A small camera tilts 90 degrees each way by driving itself round a gear that stands still. That gear is your part.

Distances are from the camera's middle plane, along the tilt axis. The fixed shaft has a square, 8.9 mm across flats with its corners turned to 12 mm, from 21 to 25.5 mm, where a round shoulder begins. A flat wall of the camera faces it at 20.5 mm and turns past it. The motor's pinion is stainless, module 0.5 with 18 teeth, spans 21 to 26 mm, and runs 22.5 mm from the tilt axis. The camera's lid passes 19 mm from that axis. The motor slips when the torque about the tilt axis reaches 1.1 N m. It is dry inside, with a smear of grease. There is no room for a screw or a clip. We need 30 a year, one per set.

The centre distance settles the teeth: 2 x 22.5/0.5 − 18 = 72. That makes the gear 37 mm over the tips, and it clears the lid by 0.5 mm.

I make it a plain disc, 4.7 mm wide, with a 9 mm square hole. It has 5 mm between the wall and the shoulder, so those two keep it in place with 0.3 mm of play and nothing else is needed. A sector would do for 180 degrees of travel, but a full gear hobs in the ordinary way. As 72 divides by four, it fits the square in any position, and after wear it can be turned half round to fresh teeth.

Brass cuts cleanly at this module and does not gall on a stainless pinion. At 1.1 N m a tooth takes 61 N: 61/(4.5 x 0.5 x 0.43) = 63 MPa, well within brass.

The model, in CadQuery:

```python
"""Tilt gear. z = 0 is its face toward the wall, 20.8 mm from the camera's middle plane, and z runs outward."""

import math
import cadquery as cq

HEAD_M = 0.5
TILT_Z = 72
TRUNNION_SQUARE = 9
TILT_GEAR = (20.8, 25.5)


def cosd(angle):
    return math.cos(math.radians(angle))


def backlash(module):
    return round(0.04 + 0.06 * module, 2)


def half_tooth(module, teeth, r, play):
    """Half the angle, in degrees, of a 20 degree involute tooth at radius r."""
    base = module * teeth / 2 * cosd(20)
    involute = lambda a: math.tan(a) - a
    return math.degrees((math.pi * module / 2 - play) / (module * teeth) + involute(math.radians(20)) - involute(math.acos(min(base / r, 1))))


def gear_outline(module, teeth):
    """Involute teeth, the first on +x."""
    pitch_r = module * teeth / 2
    root, tip = pitch_r - 1.25 * module, pitch_r + module
    middle = (2 * root + tip) / 3

    def at(r, k, side):
        angle = math.radians(k * 360 / teeth + side * half_tooth(module, teeth, r, backlash(module)))
        return r * math.cos(angle), r * math.sin(angle)

    outline = cq.Workplane("XY").moveTo(*at(root, 0, -1))
    for k in range(teeth):
        if k > 0:
            outline = outline.lineTo(*at(root, k, -1))
        outline = (
            outline.threePointArc(at(middle, k, -1), at(tip, k, -1))
            .lineTo(*at(tip, k, 1))
            .threePointArc(at(middle, k, 1), at(root, k, 1))
        )
    return outline.close()


wide = TILT_GEAR[1] - TILT_GEAR[0]
trunnion = cq.Workplane("XY").rect(TRUNNION_SQUARE, TRUNNION_SQUARE).extrude(wide)
gear = gear_outline(HEAD_M, TILT_Z).extrude(wide).cut(trunnion)

result = gear
```
